One conductor is wanted for an enclosed busbar run, carrying 630 A continuously and 32 kA for 1 s between copper blades of 75 x 6 mm section whose rear faces lie 1,068 mm apart. Plastic supports every 118 mm let it slide in slots 6.5 mm high and 79.6 mm wide, and a fault loads its broad face with about 18 N/mm; at mid-length, fixed teeth 3.6 mm wide reach in from both sides to 35.2 mm from its midline and must hold it lengthwise while it warms by up to 70 K. U-shaped copper pads with 1.5 mm inside corner radii clasp its edges where tap-offs plug in, the fitter's lifting limit leaves 2.2 kg for each bar, and 80,000 are used a year.

Weight settles the metal. In 6101 aluminium the bar weighs 1.3 kg. Copper of equal resistance would weigh about 1.8 times as much, 2.3 kg, which is over the limit. The bar is sawn to 1,068 mm from extruded stock.

Its 75 x 6 mm section matches the blades, so the two weld end to end with their broad faces level. The 1.5 mm corner radii fit inside the pads.

The only machining is a pair of notches at mid-length, 4 mm wide and 4 mm deep with round ends. They take the fixed teeth, so each half grows outward by 534 x 23e-6 x 70 = 0.9 mm. Held at one end, the bar would move twice that at the other. The notches leave 67 x 6 = 402 mm², or 1.6 A/mm² at 630 A.

Under fault load the bar sees 18 x 118² / 12 / 450 = 46 MPa at a support.

The model, in OpenSCAD:

```openscad
// Live bar.

$fn = 96;

LENGTH = 1200;  // between the run's joint centres; the bar stops BAR_X short of each
HALF = LENGTH / 2;
BAR_W = 75;
BAR_T = 6;
BAR_R = 1.5;
BAR_X = 66;  // weld between blade and bar
NOTCH = 4;  // width and depth of the keying notches

module notches(width, xs) {
    for (x = xs, s = [-1, 1])
        translate([x - HALF, s * width / 2, 0])
            linear_extrude(2 * BAR_T, center = true)
                hull()
                    for (y = [-NOTCH / 2, NOTCH / 2])
                        translate([0, y])
                            circle(d = NOTCH);
}

module bar() {
    difference() {
        rotate([90, 0, 90])
            linear_extrude(2 * (HALF - BAR_X), center = true)
                offset(r = BAR_R)
                    offset(delta = -BAR_R)
                        square([BAR_W, BAR_T], center = true);
        notches(BAR_W, [HALF]);
    }
}

bar();
```
